Top deck of a robot hand for bottles, 20 a year. Origin on the hand's axis; heights from its foot. The gripping face is at 114.

Two fingers swivel at (-22, ±28.5) on 25 mm sleeves, each in two bearings 25 x 32 x 4 at heights 93 to 97 and 101 to 105. A fixed thumb at (36, 0) has the same sleeve down to 86, and a 31.4 mm head that rests at 106. Its sleeve has a flat for a set screw, 0.8 mm deep, on the +x side from 86 to 93. Each root brings up to 2 N m of tilting moment.

Three ribs meet the underside at 106, with two M3 each, 11 mm apart, centred at (-37, 0) and (12.3, ±25). A motor deck hangs at 84 from M3 screws at (-20, 0) and (9, 0). Shells 1.7 mm thick end at 109, their outside 22.5 mm round each finger's axis, held by M2 screws at (25.3, ±21.1) and (1.2, ±32.9). Sensors need 6.2 mm holes at (-11, 0) and (9, 8). Drinks drip on it.

Fingers, motor deck, ribs and shells all join this piece, and the finger bearings must sit square in it. So it is one block of 6061-T6, milled from both sides and black anodised against drips.

The deck is 8 mm thick. Its upper 5 mm follow the shells' outline and cover their edges; the lower 3 mm step in by 2 mm, so that the shells fit round it.

Each swivel has a 38 mm boss, which leaves a 3 mm wall round the bearings. A 4 mm shoulder between them locates both outer rings. Their middles are only 8 mm apart, so 2 N m loads each with 250 N.

The thumb doesn't turn. Its sleeve is held over almost 19 mm in a 25.03 mm bore, and a set screw from the side keeps it from turning. Two 8 mm posts reach down to the motor deck. Rib and shell screws are counterbored, so no head stands above the gripping face.

The part in OpenSCAD (millimetres):

```openscad
// Palm.

$fn = 96;
eps = 0.01;

M3_PITCH = 0.5;
M2_CLEAR = 2.4;
M3_CLEAR = 3.4;
M2_SINK = 4.3;
M3_SINK = 6.2;
LEAD_IN = 0.5;
N7 = -0.015;
BEARING_6705_D = 32;  // outside
FINGERS = [[-22, -28.5], [-22, 28.5]];
THUMB = [36, 0];
SHELL_R = 22.5;
SHELL_T = 1.7;
VALLEY_R = 80;
PALM_Z = 114;
PALM_RIM_Z = 109;
PALM_UNDER = 106;
PALM_BOSS_D = 38;
PALM_BOSS_Z = 93;
THUMB_BOSS_Z = 86;
RIB_T = 6;
RIB_OUT = 15;
BACK_RIB_X = -37;
RIB_PITCH = 11;
SWIVEL_DECK_Z = 84;
SWIVEL_POSTS = [[-20, 0], [9, 0]];
RANGER = [9, 8];
PALM_WIRE = [-11, 0];
PALM_HOLE = 6.2;
ROOT_Z = 121;
ROOT_D = 25;
ROOT_HEAD_D = 31.4;
ARC_STEPS = 32;

upper = ROOT_Z - 20;
lower = PALM_BOSS_Z + 4;

function polar(r, angle, at = [0, 0]) = at + r * [cos(angle), sin(angle)];

function arc(r, a, b, at, skip = 0) =
    [for (i = [skip : ARC_STEPS - skip]) polar(r, a + (b - a) * i / ARC_STEPS, at)];

function heading(from, to) = atan2(to.y - from.y, to.x - from.x);

// A point by the valley between the thumb and the finger on side s: along toward the thumb, and outward.
function valley(s, along, out) =
    let (finger = [FINGERS[0].x, s * FINGERS[1].y],
         way = (THUMB - finger) / norm(THUMB - finger))
    (finger + THUMB) / 2 + way * along + [-way.y, way.x] * s * out;

RIB_SCREWS = concat(
    [for (s = [-1, 1], k = [-1, 1]) valley(s, k * RIB_PITCH / 2, RIB_OUT - RIB_T / 2)],
    [for (k = [-1, 1]) [BACK_RIB_X, k * RIB_PITCH / 2]]);
SHELL_SCREWS = [for (k = [-1, 1], s = [-1, 1]) valley(s, k * 13.4, 14.2)];

// The hand's section: three lobes of radius r, a flat back and two shallow valleys.
module trefoil(r) {
    finger = FINGERS[1];
    half = norm(THUMB - finger) / 2;
    far = sqrt(pow(VALLEY_R + r, 2) - pow(half, 2));
    centre = valley(1, 0, far);
    a = heading(THUMB, centre);
    b = heading(finger, centre);
    side = concat(
        arc(r, 0, a, THUMB),
        arc(VALLEY_R, a + 180, b + 180, centre, skip = 1),
        arc(r, b, 180, finger));
    polygon(concat(side, [for (i = [len(side) - 1 : -1 : 1]) [side[i].x, -side[i].y]]));
}

module prism(r, a, b) {
    translate([0, 0, a]) linear_extrude(b - a) trefoil(r);
}

// Revolves a profile of [diameter, height] about each place.
module turned(profile, places = [[0, 0]]) {
    for (p = places)
        translate([p.x, p.y, 0])
            rotate_extrude() polygon([for (q = profile) [q[0] / 2, q[1]]]);
}

module rod(d, a, b, places = [[0, 0]]) {
    for (p = places)
        translate([p.x, p.y, min(a, b)]) cylinder(d = d, h = abs(b - a));
}

// A bore with a lead-in at its mouth.
module seat(d, mouth, floor_z, places) {
    way = sign(floor_z - mouth);
    wide = d + 2 * LEAD_IN;
    turned([[0, mouth - way * eps], [wide, mouth - way * eps], [wide, mouth],
            [d, mouth + way * LEAD_IN], [d, floor_z], [0, floor_z]], places);
}

// A blind thread from face up to end, over its tapping drill's hole.
module tap(m, pitch, face, end, places) {
    core = m - pitch;
    floor_z = end + 3 * pitch;
    turned([[0, face - eps], [m, face - eps], [m, end], [core, end],
            [core, floor_z], [0, floor_z + 0.18 * core]], places);
}

module counterbore(clear, sink, top, floor_z, end, places) {
    turned([[0, top + eps], [sink, top + eps], [sink, floor_z],
            [clear, floor_z], [clear, end - eps], [0, end - eps]], places);
}

module palm() {
    difference() {
        union() {
            prism(SHELL_R, PALM_RIM_Z, PALM_Z);
            prism(SHELL_R - SHELL_T - 0.3, PALM_UNDER, PALM_RIM_Z + eps);
            rod(PALM_BOSS_D, PALM_BOSS_Z, PALM_UNDER + eps, FINGERS);
            rod(PALM_BOSS_D - 5, THUMB_BOSS_Z, PALM_UNDER + eps, [THUMB]);
            rod(8, SWIVEL_DECK_Z, PALM_UNDER + eps, SWIVEL_POSTS);
        }
        seat(BEARING_6705_D + N7, PALM_Z, upper, FINGERS);
        seat(BEARING_6705_D + N7, PALM_BOSS_Z, lower, FINGERS);
        rod(29.5, lower - eps, upper + eps, FINGERS);
        seat(ROOT_HEAD_D + 0.6, PALM_Z, ROOT_Z - 15, [THUMB]);
        rod(ROOT_D + 3, PALM_Z + eps, ROOT_Z - 16.2, [THUMB]);
        seat(ROOT_D + 0.03, ROOT_Z - 16.2, THUMB_BOSS_Z - eps, [THUMB]);
        translate([THUMB.x, 0, THUMB_BOSS_Z + 3.5])
            rotate([0, 90, 0]) cylinder(d = 3, h = PALM_BOSS_D / 2);
        counterbore(M3_CLEAR, M3_SINK, PALM_Z, PALM_Z - 3.5, PALM_UNDER, RIB_SCREWS);
        counterbore(M2_CLEAR, M2_SINK, PALM_Z, PALM_Z - 2.2, PALM_UNDER, SHELL_SCREWS);
        tap(3, M3_PITCH, SWIVEL_DECK_Z, SWIVEL_DECK_Z + 7.5, SWIVEL_POSTS);
        rod(PALM_HOLE, PALM_Z + eps, PALM_UNDER - eps, [PALM_WIRE, RANGER]);
    }
}

palm();
```
